The nose closes the front of a low warehouse robot. Sizes are from the robot's middle, at floor level.

- Outline: a 506 mm arc whose front lies 406 ahead, running into 170 mm corners centred 182 ahead and 182 out. Skirt 30 above the floor.
- Shell's edge: 188 ahead at the skirt, 243 at 211 high, 323 at 231, then level. Visor's edge: 215, dipping to 200.
- Four M4 lugs, 47 high: two 52 either side of centre, two at the corners, 259 ahead and 333 out.
- A scanner 384 ahead looks out 180° between 80 and 107 high. Its body, 44 long and 48 wide, fills 114 to 148.
- Two bumper strips, 28 high and 12 thick, centred 45.5 high, from 76 to 300 out.
- A 40 mm emergency stop button for a 22 mm hole, shielded from knocks.
- A 34 mm badge at the centre, 177 high; its 11.8 mm peg goes through the wall.
- Cooling air for the electronics.
- Comes off alone, from outside. 5 to 40 °C.
- 300 a year, plus 300 alike for the rear.

Six hundred covers a year of one shape suit a vacuum-forming tool; an injection mould this wide would cost far more. I use ABS, which takes knocks, with 1° of draft. The finished wall is 3 mm. The form is about 200 mm high and over 200 deep, so the sheet stretches to two or three times its area and must start at 6 to 9 mm.

The scanner's body reaches 406 ahead, as far as the outline itself, so a hood bulges to 414 and leaves 5 mm inside the wall in front, but only 2 mm at the body's upper front edge. The slot below it is 316 wide. At its ends the curved wall lies behind the scanner's axis, which gives the full 180°.

A 5 mm step along the lower edge beds the bumper strips, with a 6 mm hole for each lead. The stop button sits in a scoop on the left corner, so less of it stands out.

Eight staggered rows of slots, 21 × 4.8, let air in on each side. The four screw holes are 5.5 mm for M4, because ABS grows with warmth.

The model, in CadQuery:

```python
"""Nose."""

import math
import cadquery as cq

CORNER, CORNER_R = 182, 170  # centre (x and y) and radius of the plan's corners
END_SHIFT = 100  # the end arcs' centres lie so far beyond the middle
SKIRT_Z, ROOF_Z = 30, 303
SHOULDER_R, CREASE_R, CREASE_Z = 130, 28, 200
DRAFT = 1
WALL, SEAM, BLEND = 3, 1, 3
END_R = math.hypot(CORNER + END_SHIFT, CORNER) + CORNER_R
SIDE_SEAM = [(-186, 20), (-207, 102, 600), (-224, 162, 300), (-244, 210, 8), (-323, 230), (-430, 230), (-430, 20)]  # x, z, radius
VISOR_EDGE = [(159, 215, 5), (186, 200, 4), (251, 229, 4), (243, 249, 12), (165, 267, 300), (96, 276, 20), (62, 265, 60)]  # y, z, radius
SLOT_W, SLOT_Z = 316, (79, 108)  # the scanner looks through it
HOOD_X, HOOD_W, HOOD_Z, HOOD_SLOPE = -414, 68, (104, 149), 58
CHIN_W, CHIN_DEPTH = 44, 8
CHANNEL_Y, CHANNEL_END, CHANNEL_Z, CHANNEL_DEPTH, CHANNEL_RAMP = 64, 50, 62, 5, 40  # CHANNEL_END: degrees round the corner
BUMPER_Y = (76, 300)
BUMPER_Z = 45.5
VENT_Y, VENT_Z, VENT_L, VENT_W, VENT_PITCH, VENT_ROWS, VENT_SLANT = 173, 178, 21, 4.76, (31, 12), 8, 6
STOP_AT, STOP_Z, STOP_AIM = 49, 157, 58  # degrees round the corner, height, degrees off the nose
SCOOP_R, SCOOP_DEPTH, SCOOP_SLOPE, STOP_AHEAD = 21, 13, 55, 5
BADGE_Z = 177
COVER_SCREW_Z = 47
CHIN_SCREW_Y = 52
CORNER_SCREW_AT = 63


def polar(r, angle, z=0):
    return (r * math.cos(math.radians(angle)), r * math.sin(math.radians(angle)), z)


def outline(corners, grow=0):
    """A sketch through (u, v) or (u, v, radius)."""
    face = cq.Face.makeFromWires(cq.Wire.makePolygon([cq.Vector(*c[:2]) for c in corners], close=True))
    for u, v, *radius in corners:
        if radius:
            corner = min(face.Vertices(), key=lambda p: (p.Center() - cq.Vector(u, v)).Length)
            face = face.fillet2D(radius[0], [corner])
    wire = face.outerWire()
    if grow:
        wire = wire.offset2D(grow, "intersection")[0]
    return cq.Sketch().face(wire)


def plan(inset, z=0, flat_sides=True):
    """The body's outline from above: end arcs, round corners and flat sides (or arcs there too, for the shoulder)."""
    r, reach = CORNER_R - inset, END_R - inset
    toward = cq.Vector(CORNER + END_SHIFT, CORNER).normalized() * reach
    tx, ty = toward.x - END_SHIFT, toward.y
    tip = reach - END_SHIFT
    mid = CORNER + r * math.sqrt(0.5)
    sx, sy = (CORNER, CORNER + r) if flat_sides else (ty, tx)

    def side(shape, i):
        end = (-i * sx, i * sy)
        return shape.lineTo(*end) if flat_sides else shape.threePointArc((0, i * tip), end)

    shape = cq.Workplane("XY", origin=(0, 0, z)).moveTo(tx, -ty)
    for i in (1, -1):
        shape = shape.threePointArc((i * tip, 0), (i * tx, i * ty)).threePointArc((i * mid, i * mid), (i * sx, i * sy))
        shape = side(shape, i).threePointArc((-i * mid, i * mid), (-i * tx, i * ty))
    return shape.close()


def lean(z):
    return (z - SKIRT_Z) * math.tan(math.radians(DRAFT))


def on_end(y, z, inset=0):
    """The plane that touches the nose's end arc there, facing out."""
    angle = math.degrees(math.asin(y / (END_R - lean(z))))
    return cq.Plane(cq.Vector(END_SHIFT, 0, z) + cq.Vector(polar(END_R - lean(z) - inset, 180 - angle)), polar(1, 270 - angle), polar(1, 180 - angle))


def on_corner(angle, z, side=-1):
    """The plane that touches a front corner so many degrees round from the nose, facing out."""
    way = 180 - side * angle
    return cq.Plane(cq.Vector(-CORNER, side * CORNER, z) + cq.Vector(polar(CORNER_R - lean(z), way)), polar(1, way + 90), polar(1, way))


def skin(inset=0):
    """The whole body as one solid, so far inside its outer face."""
    shoulder = (
        plan(inset + 0.2, -5, flat_sides=False)
        .extrude(ROOF_Z - inset + 5)
        .faces(">Z")
        .edges()
        .fillet(SHOULDER_R - inset)
        .union(plan(-10, -5, flat_sides=False).extrude(CREASE_Z - 15))
    )
    walls = cq.Solid.makeLoft([plan(inset + lean(z), z).val() for z in (0, ROOF_Z + 5)], True)
    return (
        cq.Workplane(obj=walls)
        .intersect(shoulder)
        .faces()
        .filter(lambda f: f.BoundingBox().zmin < 1)
        .edges()
        .filter(lambda e: e.BoundingBox().zmin > CREASE_Z - 15)
        .fillet(CREASE_R - inset)
    )


def beyond(solid, planes, inset=0):
    """What is left of the solid in front of all planes, each set back by inset."""
    for plane in planes:
        solid = solid.intersect(cq.Workplane(plane).workplane(offset=-inset).box(2000, 2000, 1000, centered=(True, True, False)))
    return solid


STOP_SPOT = on_corner(STOP_AT, STOP_Z)
STOP_SEAT = cq.Plane(STOP_SPOT.origin + cq.Vector(polar(-SCOOP_DEPTH, 180 + STOP_AIM)), polar(1, 270 + STOP_AIM), polar(1, 180 + STOP_AIM))
STOP_HOLE = cq.Plane(STOP_SEAT.origin - STOP_SEAT.xDir * STOP_AHEAD, STOP_SEAT.xDir, STOP_SEAT.zDir)


def hood(inset):
    """The bump over the scanner."""
    run, deep = 1 / math.tan(math.radians(HOOD_SLOPE)), 18
    face = cq.Plane((HOOD_X + inset, 0, sum(HOOD_Z) / 2), (0, -1, 0), (-1, 0, 0))
    sections = []
    for depth in (0, deep):
        grow = depth * run - inset * math.tan(math.radians(HOOD_SLOPE / 2))
        section = cq.Sketch().rect(HOOD_W + 2 * grow, HOOD_Z[1] - HOOD_Z[0] + 2 * grow).vertices().fillet(8 + grow)
        sections.append(section.moved(cq.Location((0, 0, -depth))))
    return cq.Workplane(face).placeSketch(*sections).loft(ruled=True).faces("<X").edges().fillet(6 - inset)


def scoop(inset):
    """The hollow in which the stop button sits; it runs out toward the nose."""
    run, high, reach = 1 / math.tan(math.radians(SCOOP_SLOPE)), 32, 90
    sections = []
    for up in (0, high):
        r = SCOOP_R + up * run + inset * math.tan(math.radians(SCOOP_SLOPE / 2))
        sections.append(cq.Sketch().slot(reach, 2 * r).moved(cq.Location((-reach / 2, 0, up - inset))))
    return (
        cq.Workplane(STOP_SEAT)
        .placeSketch(*sections)
        .loft(ruled=True)
        .faces(cq.selectors.DirectionMinMaxSelector(STOP_SEAT.zDir, False))
        .edges()
        .fillet(BLEND + inset)
    )


def channel(inset):
    """The step in which the left bumper strip lies."""
    knee = CHANNEL_Z + inset * math.tan(math.radians(22.5))
    sections = [plan(CHANNEL_DEPTH + inset - out, z).val() for z, out in ((-5, 0), (knee, 0), (knee + 15, 15))]
    waist = (
        cq.Workplane(obj=cq.Solid.makeLoft(sections, True))
        .edges()
        .filter(lambda e: abs(e.Center().z - knee) < 0.1)
        .fillet(BLEND + inset)
    )
    step = cq.Workplane("XY").box(200, 360, knee + 14, centered=(True, True, False)).translate((-350, -190, -2)).cut(waist)
    inner, outer = on_end(-CHANNEL_Y, SKIRT_Z), on_corner(CHANNEL_END, SKIRT_Z)
    return beyond(step, [inner.rotated((0, CHANNEL_RAMP, 0)), outer.rotated((0, -CHANNEL_RAMP, 0))], inset)


def chin(inset):
    """The V under the scanner."""
    tip, root = on_end(0, SKIRT_Z).origin, on_end(0, SLOT_Z[0], CHIN_DEPTH).origin
    facets = [cq.Plane(tip, normal=(root - tip).cross(on_end(side * CHIN_W / 2, SLOT_Z[0]).origin - tip) * side) for side in (1, -1)]
    block = cq.Workplane("XY").box(50, 120, 96).translate((root.x - 5, 0, 50))
    return beyond(block, [*facets, cq.Plane(root + cq.Vector(0, 0, 4), normal=(-1, 0, -0.8))], inset)


def end_form(inset):
    """Nose and rear panel come off one tool."""
    step = channel(inset)
    return (
        beyond(skin(inset), [cq.Plane((-150, 0, 0), normal=(-1, 0, 0))])
        .cut(scoop(inset))
        .cut(step)
        .cut(step.mirror("XZ"))
        .cut(chin(inset))
        .union(hood(inset))
        # the edge all round the foot of the hood
        .edges(cq.selectors.BoxSelector((-406 + inset, -60, 96), (-390, 60, 165), boundingbox=True))
        .fillet(BLEND + inset)
    )


def vent_spots(side):
    """The middle (y, z) of each vent slot: staggered rows that rise outward."""
    rise = math.tan(math.radians(VENT_SLANT))
    spots = [(VENT_Y + (k - row % 2 / 2) * VENT_PITCH[0], row) for row in range(VENT_ROWS) for k in range(3)]
    return [(side * y, VENT_Z - row * VENT_PITCH[1] + (y - VENT_Y) * rise)
            for y, row in spots if y >= VENT_Y or row < VENT_ROWS - 3]


def from_front(sketch):
    """A sketch drawn in y and z, pushed through the nose."""
    return cq.Workplane("YZ", origin=(-450, 0, 0)).placeSketch(sketch).extrude(200)


def from_side(sketch):
    """A sketch drawn in x and z, pushed right through."""
    return cq.Workplane("XZ", origin=(0, 400, 0)).placeSketch(sketch).extrude(800)


def through(plane, d):
    return cq.Workplane(plane).workplane(offset=-WALL - 2).circle(d / 2).extrude(WALL + 3.5)


NOSE_SCREWS = [*[on_end(side * CHIN_SCREW_Y, COVER_SCREW_Z) for side in (-1, 1)], *[on_corner(CORNER_SCREW_AT, COVER_SCREW_Z, side) for side in (-1, 1)]]
BUMPER_LEADS = [on_end(side * (BUMPER_Y[0] + 14), BUMPER_Z, CHANNEL_DEPTH) for side in (-1, 1)]
BADGE_SEAT = on_end(0, BADGE_Z).rotated((-DRAFT, 0, 0))
COVER_HOLE_D = 5.5  # wide on an M4: the covers grow with warmth
END_HOLES = [*[through(p, COVER_HOLE_D) for p in NOSE_SCREWS], *[through(p, 6) for p in BUMPER_LEADS], through(STOP_HOLE, 22.5)]
NOSE_HOLES = [*END_HOLES, through(BADGE_SEAT, 12)]


def end_panel():
    slot = cq.Sketch().rect(SLOT_W, SLOT_Z[1] - SLOT_Z[0]).vertices().fillet(5)
    panel = (
        beyond(end_form(0), [cq.Plane((0, 0, SKIRT_Z), normal=(0, 0, 1))])
        .cut(end_form(WALL))
        .intersect(from_side(outline(SIDE_SEAM)))
        .cut(from_front(slot.moved(cq.Location((0, sum(SLOT_Z) / 2, 0)))))
    )
    length = (VENT_L - VENT_W) / math.cos(math.radians(VENT_SLANT)) + VENT_W
    for side in (-1, 1):
        vents = cq.Workplane("YZ", origin=(-450, 0, 0)).pushPoints(vent_spots(side)).slot2D(length, VENT_W, side * VENT_SLANT).extrude(200)
        panel = panel.cut(vents)
    return panel


visor = outline([*VISOR_EDGE, *[(-y, z, r) for y, z, r in VISOR_EDGE[::-1]]], SEAM)
nose = end_panel().cut(from_front(visor))
for hole in NOSE_HOLES:
    nose = nose.cut(hole)

result = nose
```
